A small servo stands on the heads of four screws. This cover closes it from below and keeps the motor and circuit board in place. Heights are from the floor, x from the middle, in mm.
- Housing above: seam at 6.2, outline 40.8×20, corner radius 1.3, wall 1.2. Rebates in its inner edge, 0.5 wide and 0.6 deep, are 31 long on the sides and 10 on the ends.
- Screws: 1.7, at ±18.2, ±7.8; heads 3.2 across, from 0 to 1.4.
- Motor at x -9.85: can's rear face at 3.2, with a 4.5 boss down to 1.9.
- Board: underside at 9.4, 17.2 wide, held down by ribs at x 0.5 and 10.3, from y 7.4 outward.
- Cable grommet in the +x end: neck 5.3×2.95, squeezed into an opening 5.3×2.8, centred at 5.2.
- Nothing but the screw heads may touch the floor. 500,000 are needed a year.

A shallow tray does all of this, so it is one ABS moulding with 1.2 mm walls. Its underside lies at 0.3, clear of the floor. The gate sits in a small dimple there, and its stub ends flush.

The bottom edge is bevelled, and the hollow follows it to keep the wall even. The screw heads sit in 4.3 mm recesses, which break out through the bevel at the corners. Solid corners above them carry the clamping force up to the seam.

Tongues 0.45 mm thick enter the housing's rebates with 0.05 mm of play at the sides and 0.1 above, so that the seam closes before they touch bottom.

A ring round the motor's rear boss ends 0.2 mm below the can: it catches the motor without pressing on it. Four posts rise to 9.2 under the board's edges, again 0.2 short. A notch in the end wall takes the lower part of the grommet, which is trapped as the cover goes on.

The part in build123d (millimetres):

```python
"""Bottom cover."""

import math
from build123d import *

CASE_L, CASE_W, CORNER_R = 40.8, 20.0, 1.3  # at the lower seam; tilted, cable end first, it enters a panel opening of 41.5 x 20.5
SEAM_Z = 6.2
DECK_Z = 26.4
DRAFT = 0.5
WALL, RIB_T, PARTITION_T = 1.2, 1.1, 1.4
FIT, LEAD_IN, END_PLAY = 0.05, 0.3, 0.2
SCREW_X, SCREW_Y, SCREW_Z = 18.2, 7.8, 1.4
SCREW_CLEAR = 1.9
POST_R = 2.1
OUTPUT_X, LAST_CENTRES, CENTRES = 10.3, 11.0, 9.15
CENTRE_X = OUTPUT_X - LAST_CENTRES
END_X = CENTRE_X - CENTRES  # the motor's axis
UNDERSIDE, BOTTOM_H = 0.3, SEAM_Z
BEVEL_W, BEVEL_H = 1.5, 2.1
RECESS_D = 4.3
DIMPLE_D, DIMPLE_H, GATE_D = 2.4, 0.3, 1.0
TONGUE_T, TONGUE_H, TONGUE_LONG, TONGUE_SHORT = 0.5, 0.6, 31.0, 10.0
LEDGE_XS, LEDGE_Y = (0.5, OUTPUT_X), 7.4
MOTOR_L = 20.5
MOTOR_BOSS_D = 4.5
MOTOR_Z = -2.7
BOARD_Z = 9.4
GROMMET_Z = 5.2
NECK_W = 5.3
NECK_H = 2.8
UP = (Align.CENTER, Align.CENTER, Align.MIN)
CORNERS = [(sx * SCREW_X, sy * SCREW_Y) for sx in (-1, 1) for sy in (-1, 1)]


def lean(height):
    return height * math.tan(math.radians(DRAFT))


def at_height(edges, z):
    return [e for e in edges if abs(e.bounding_box().min.Z - z) < 1e-3 and abs(e.bounding_box().max.Z - z) < 1e-3]


def drafted(sketch, root, tip, edge=0, widen=False):
    """The sketch at height root, extruded up or down to height tip, narrowing or widening by the mould's draft; edge rounds its end."""
    way = 1 if tip > root else -1
    with BuildPart() as prism:
        for face in sketch.faces():
            with BuildPart():
                extrude(Pos(0, 0, root) * face, abs(tip - root), dir=(0, 0, way))
                draft(faces().filter_by(Axis.Z, reverse=True), Plane((0, 0, root), z_dir=(0, 0, way)), -DRAFT if widen else DRAFT)
                if edge:
                    fillet(at_height(edges(), tip), edge)
    return prism.part


def outline(inset):
    """The case's outline at the lower seam, moved in by inset."""
    with BuildSketch() as plan:
        RectangleRounded(CASE_L - 2 * inset, CASE_W - 2 * inset, max(CORNER_R - inset, 0.4))
    return plan.sketch


def disc(x, diameter):
    with BuildSketch() as plan:
        with Locations((x, 0)):
            Circle(diameter / 2)
    return plan.sketch


def corner_posts(inset):
    """Fills the four corners round the screws, out to inset from the outline."""
    with BuildSketch() as posts:
        with GridLocations(2 * (SCREW_X + POST_R), 2 * (SCREW_Y + POST_R), 2, 2):
            RectangleRounded(4 * POST_R, 4 * POST_R, POST_R)
        add(outline(inset), mode=Mode.INTERSECT)
    return posts.sketch


def ledges(thickness, reach):
    """Four ribs along the side walls that grip the board's edges, out to y = reach."""
    with BuildSketch() as ribs:
        with Locations(*[(x, side * (LEDGE_Y + reach) / 2) for x in LEDGE_XS for side in (-1, 1)]):
            Rectangle(thickness, reach - LEDGE_Y)
    return ribs.sketch


def grommet_notch(z):
    with BuildSketch(Plane.YZ.offset(CASE_L / 2 - 1.5 * WALL)) as notch:
        with Locations((0, z)):
            Rectangle(NECK_W, NECK_H)
    return notch.sketch


floor = UNDERSIDE + WALL
with BuildPart() as cover:
    add(drafted(outline(0), BOTTOM_H, BEVEL_H))
    loft([Pos(0, 0, BEVEL_H) * outline(lean(BOTTOM_H - BEVEL_H)), Pos(0, 0, UNDERSIDE) * outline(BEVEL_W)], ruled=True)
    # the hollow follows the bevel, and steps over the screws' recesses
    with BuildPart(mode=Mode.SUBTRACT):
        knee = BEVEL_H + WALL / 3
        add(drafted(outline(WALL), BOTTOM_H, knee))
        loft([Pos(0, 0, knee) * outline(WALL + lean(BOTTOM_H - knee)), Pos(0, 0, floor) * outline(WALL + BEVEL_W * (knee - floor) / (BEVEL_H - UNDERSIDE))], ruled=True)
        for corner in CORNERS:
            add(drafted(Pos(*corner) * disc(0, RECESS_D + 2 * RIB_T), floor, SCREW_Z + WALL), mode=Mode.SUBTRACT)
    add(drafted(corner_posts(WALL / 2), SCREW_Z + WALL, BOTTOM_H))
    # tongues that enter the middle case
    with BuildSketch(mode=Mode.PRIVATE) as tongues:
        Rectangle(TONGUE_LONG - 2 * FIT, CASE_W - 2 * (WALL - TONGUE_T + FIT))
        Rectangle(CASE_L - 2 * (WALL - TONGUE_T + FIT), TONGUE_SHORT - 2 * FIT)
        add(outline(WALL), mode=Mode.SUBTRACT)
    add(drafted(tongues.sketch, BOTTOM_H, BOTTOM_H + TONGUE_H - 0.1))
    # ring under the motor's end cap
    ring_top = DECK_Z + MOTOR_Z - MOTOR_L - END_PLAY
    add(drafted(disc(END_X, MOTOR_BOSS_D + 0.4 + 2 * RIB_T), floor, ring_top))
    add(drafted(disc(END_X, MOTOR_BOSS_D + 0.4), ring_top, floor), mode=Mode.SUBTRACT)
    # posts that hold the board on its ledges
    add(drafted(ledges(PARTITION_T, CASE_W / 2 - WALL + LEAD_IN), floor, BOTTOM_H))
    add(drafted(ledges(WALL, CASE_W / 2 - WALL - 0.05), BOTTOM_H, BOARD_Z - END_PLAY))
    # screw holes, and the recesses for the heads
    with Locations(*CORNERS):
        Cone(SCREW_CLEAR / 2, SCREW_CLEAR / 2 + lean(BOTTOM_H), BOTTOM_H, align=UP, mode=Mode.SUBTRACT)
        Cone(RECESS_D / 2 + 0.05, RECESS_D / 2, SCREW_Z, align=UP, mode=Mode.SUBTRACT)
    # dimple round the gate
    with Locations((0, 0, UNDERSIDE)):
        Cone(DIMPLE_D / 2, DIMPLE_D / 2 - DIMPLE_H, DIMPLE_H, align=UP, mode=Mode.SUBTRACT)
        Cylinder(GATE_D / 2, DIMPLE_H, align=UP)
    extrude(grommet_notch(GROMMET_Z), 2 * WALL, mode=Mode.SUBTRACT)
    extrude(grommet_notch(BOTTOM_H), 2 * WALL, mode=Mode.SUBTRACT)

result = cover.part
```
